Spaces a wheelchair's reclining back from the right side plate of its carriage, and carries the back's end stop. Positions are from the recline axis, rearward and up.
- Side plate and back post are 29.1 mm apart; a bush flange of 1 mm takes part of that.
- Recline pin: a 12 mm spigot that passes through into the side plate.
- Actuator pin: 26 rearward, 3 down; 14 mm, reaching 5.5 mm in from the side plate, with an M8 thread in its end.
- Stop: a 12 mm dowel at 26 rearward, 26 down, met by the post at both ends of its 90 degrees. Up to 4.5 kN, from a hanging user and the gas spring together.
- Keep clear of the gas spring's eye, 20 mm across, which swings round the axis at a radius of 67 mm: from 41 rearward, 53 down with the back upright, down and forward through 90 degrees.
- 150 a year, hard use.

The stop decides this part. Its dowel stands out towards the post and takes 4.5 kN on the overhang, so it needs a long seat. The block fills the space but for the bush flange and 0.5 mm of play, which makes it 27.6 mm thick, and the dowel is pressed in over nearly all of that.

Two pins locate it on the side plate: the recline pin's 12 mm spigot, which runs right through, and the actuator pin's end in a seat 6 mm deep. They lie 26 mm apart, so the block can't turn under the stop's load. One M8 cap screw pulls the actuator pin tight, with its head sunk 9 mm, clear of the post.

I mill it from 6061 plate in three set-ups, one for each face's seats and one for the hole in its lug. This lug, 7 mm thick with an 8.3 mm hole, reaches towards the gas spring's eye; on this side it stays empty.

The part in CadQuery (millimetres):

```python
"""Right recline block.

x points to the rear, y down and z from the back post to the side plate; the recline axis lies at (-14, -163).
The sizes below are the left block's, with y up; it is mirrored at the end.
"""

import math
import cadquery as cq

PLATE_12 = 12.7
PLATE_16 = 15.88
DOWEL_GRIP = 0.02
LEAD_IN = 0.4
BACK_SENSOR = (8, 30)
FRAME_Y = 244
FRAME_T = 20
FRAME_OUT = FRAME_Y + FRAME_T
CARRIER_Y = FRAME_OUT - PLATE_16
ROD_PIN = (12, 160)
RECLINE = (-14, 163)
STOP_D = 12
RECLINE_SPIGOT = 12
ROD_ROOT = 14
PIN_SEAT = 6
STRUT_CRANK = (67, -52)
SENSOR_ANGLE = 60
SENSOR_LUG = (17, 24, 8)
POST_Y = 206.3
POST_W = 40
POST_OUT = POST_Y + PLATE_12
BLOCK_Y = POST_OUT + 1.5  # a bush's flange and its play
STOP_PIN = (RECLINE[0] + (POST_W + STOP_D) / 2, RECLINE[1] - (POST_W + STOP_D) / 2)
CLEAR = {3: 3.4, 4: 4.5, 5: 5.5, 6: 6.6, 8: 9}


def polar(r, angle, start=(0, 0)):
    return (start[0] + r * math.cos(math.radians(angle)), start[1] + r * math.sin(math.radians(angle)))


def turned(point, angle, start=(0, 0)):
    return polar(point[1], angle + 90, polar(point[0], angle, start))


STRUT_END, STRUT_Y = polar(*STRUT_CRANK, RECLINE), (POST_OUT + CARRIER_Y) / 2


def on_sensor(along, across=0):
    return turned((along, across), SENSOR_ANGLE, STRUT_END)


BLOCK_T = CARRIER_Y - BLOCK_Y
SENSOR_WAY = (*polar(1, SENSOR_ANGLE), 0)


def make_left_recline_block():
    """A boss for the pivot and its stop, with a lug for a sensor that only the left side has."""
    (x, z), low, (near, far, half), root = RECLINE, STOP_PIN[1] - 11.5, SENSOR_LUG, on_sensor(SENSOR_LUG[1], 16)

    # (x, y, corner radius)
    corners = [
        (x - 13, z + 11, 11),
        (x - 13, z - 6, 11),
        (STOP_PIN[0] - 4, low, 9),
        (STOP_PIN[0] + 8, low, 4),
        (*on_sensor(near, 15), 3.5),
        (*on_sensor(near, -half), 1),
        (*on_sensor(far, -half), 1),
        (*root, 4),
        (root[0], z + 11, 11),
    ]
    block = cq.Workplane("XY").polyline([c[:2] for c in corners]).close().extrude(BLOCK_T)
    for cx, cy, r in corners:
        block = block.edges(cq.selectors.NearestToPointSelector((cx, cy, BLOCK_T / 2))).fillet(r)

    # pivot, stop pin and rod pin
    block = (
        block.faces(">Z").workplane(origin=(0, 0, 0))
        .pushPoints([RECLINE]).hole(RECLINE_SPIGOT)
        .faces(">Z").workplane(origin=(0, 0, 0))
        .pushPoints([STOP_PIN]).hole(STOP_D - DOWEL_GRIP)
        .faces(">Z").workplane(origin=(0, 0, 0))
        .pushPoints([ROD_PIN]).cboreHole(CLEAR[8], ROD_ROOT + 0.03, PIN_SEAT)
    )
    block = block.cut(cq.Workplane("XY").pushPoints([ROD_PIN]).circle(14 / 2).extrude(9))

    # lead-ins
    for mouth in [(*RECLINE, 0), (*STOP_PIN, 0), (*ROD_PIN, BLOCK_T)]:
        block = block.edges(cq.selectors.NearestToPointSelector(mouth)).chamfer(LEAD_IN)

    # sensor hole through the lug
    sensor_plane = cq.Plane(origin=(*on_sensor(near), STRUT_Y - BLOCK_Y), xDir=(0, 0, 1), normal=SENSOR_WAY)
    return block.cut(cq.Workplane(sensor_plane).circle((BACK_SENSOR[0] + 0.3) / 2).extrude(far - near))


part = make_left_recline_block()

result = part.mirror("XZ")
```
